This ring is the rolling tyre of a cam follower. It turns on needles and runs directly on a cam. Positions count from its middle plane.

- Cam: profile ground for a 40 mm roller (0 / -0.05); track within 8.2 mm either side, out of parallel by up to 3 mm per metre.
- Needles: 26 of 2 x 11.8 mm on a 21.98 mm raceway, with 0.02 mm diametral play.
- End stops: faces at 7.3 mm either side, flat out to 29.5 mm on a 30.7 mm rim; the ring needs about 0.3 mm of float between them.
- A fixed lever face at 10.8 mm on one side, to be cleared by 0.5 mm.
- A rubber seal snaps into each end: rim 34.6 mm free, widest 0.6 to 0.9 mm above its seat; behind that a 33.2 mm neck, up to 2.2 mm high.
- Load: 3.5 kN radial each cycle, 10 kN in a jam.
- Quantity: 20,000 a year.

The tread and the needle raceway both see rolling contact, so the ring is 100Cr6 hardened through. It is turned from tube, then ground, and the bore honed.

The needles set the bore at 26 mm, which leaves a 7 mm wall. Squeezed between opposite points at 10 kN, it would see 0.318 x 10,000 x 16.5 / 117 = 450 MPa, so it carries the jam without a housing.

A 500 mm crown shifts the contact only 1.5 mm at the worst tilt and keeps it off the edges. The width is 20 mm, so that the R1.4 corners stay outside the track.

The land between the recess floors is 14.3 mm, for 0.3 mm of float. Against a stop, the ring still clears the lever by 0.65 mm. Each recess has a 34.3 x 1.3 mm groove behind a 33.6 mm mouth: the groove squeezes the seal's rim by 0.3 mm on diameter and the mouth holds it in. Both ends are alike, for two similar chuckings.

The model, in CadQuery:

```python
"""Outer ring."""

import math
import cadquery as cq

HEAD_W = 21.5  # over flange and side plate
FLANGE_T = 3.4
RACE_D = 22
PLATE_T = 3.5
RING_D, RING_W, CROWN_R, RING_CORNER = 40, 20, 500, 1.4
RECESS_D, RECESS_EDGE = 33.6, 0.3
GROOVE_D, GROOVE_W = 34.3, 1.3
AXIAL_PLAY = 0.3
BORE_EDGE = 0.4
NEEDLE_D = 2
SHOULDER_Z = HEAD_W - PLATE_T
RING_BORE = RACE_D + 2 * NEEDLE_D
LAND_W = SHOULDER_Z - FLANGE_T - AXIAL_PLAY

face, land = RING_W / 2, LAND_W / 2
bore, recess, groove = RING_BORE / 2, RECESS_D / 2, GROOVE_D / 2

# Corner rounding, tangent to the side face and to the crown
crown_x = RING_D / 2 - CROWN_R
corner_z = face - RING_CORNER
corner_angle = math.asin(corner_z / (CROWN_R - RING_CORNER))
corner_x = crown_x + (CROWN_R - RING_CORNER) * math.cos(corner_angle)
mid_angle = (math.pi / 2 + corner_angle) / 2
mid_x = corner_x + RING_CORNER * math.cos(mid_angle)
mid_z = corner_z + RING_CORNER * math.sin(mid_angle)
end_x = crown_x + CROWN_R * math.cos(corner_angle)
end_z = CROWN_R * math.sin(corner_angle)

side = [
    (bore, land - BORE_EDGE),
    (bore + BORE_EDGE, land),
    (groove, land),
    (groove, land + GROOVE_W),
    (recess, land + GROOVE_W),
    (recess, face - RECESS_EDGE),
    (recess + RECESS_EDGE, face),
    (corner_x, face),
]

result = (
    cq.Workplane("XZ")
    .polyline([(r, -z) for r, z in reversed(side)] + side)
    .threePointArc((mid_x, mid_z), (end_x, end_z))
    .threePointArc((RING_D / 2, 0), (end_x, -end_z))
    .threePointArc((mid_x, -mid_z), (corner_x, -face))
    .close()
    .revolve(360, (0, 0, 0), (0, 1, 0))
)
```
